- Ties the two long frame rails of a 6,500 kg tracked drilling rig together where the track frames are bolted on.
- Rails: upright plates 20 mm thick, inner faces 220 mm either side of the rig's centreline. They can be cut to let the beam in.
- Track bolts: M20, 115 mm fore and aft of the beam's middle. Their 30 mm heads lie against the rails' inner faces.
- The belly plate's top is 242 mm above the floor; the beam stays above it.
- Worst load: the whole rig on one track, shared by two beams. That is 32 kN each, acting 155 mm outboard of the rail's inner face. Skid turns add sideways bending.
- Wet, gritty surroundings; 120 a year.

The load bends the beam with 32 kN × 0.155 m = 5 kNm, and skid turns bend it the other way, so a closed section suits both. I take S355 box section, 150 mm wide, 100 mm high and 8 mm thick. Its section modulus against the vertical load is 110 cm³, which gives 45 MPa.

The 150 mm width leaves 25 mm to the bolt heads on each side.

The beam passes through both rails rather than butting between them, so it can be welded from outside. At 464 mm long it stops 8 mm short of each rail's outer face. That step holds the weld and keeps the face flat for the track frame. A saw cut at each end is the only work on it.

The part in CadQuery (millimetres):

```python
"""Cross beam. The origin is its middle, on the rig's centreline and 302 mm above the floor; y runs across the rig and z up."""

import cadquery as cq

RAIL_Y = 220
RAIL_T = 20
CROSS_W = 150
CROSS_H = 100


def box_section(w, h, wall, length):
    outside = cq.Workplane("XZ").rect(w, h).extrude(length / 2, both=True).edges("|Y").fillet(2 * wall)
    inside = (
        cq.Workplane("XZ")
        .rect(w - 2 * wall, h - 2 * wall)
        .extrude(length / 2, both=True)
        .edges("|Y")
        .fillet(wall)
    )
    return outside.cut(inside)


def make_cross_beam():
    half = RAIL_Y + RAIL_T - 8  # short of the rail's face, for the weld
    return box_section(CROSS_W, CROSS_H, 8, 2 * half)


result = make_cross_beam()
```
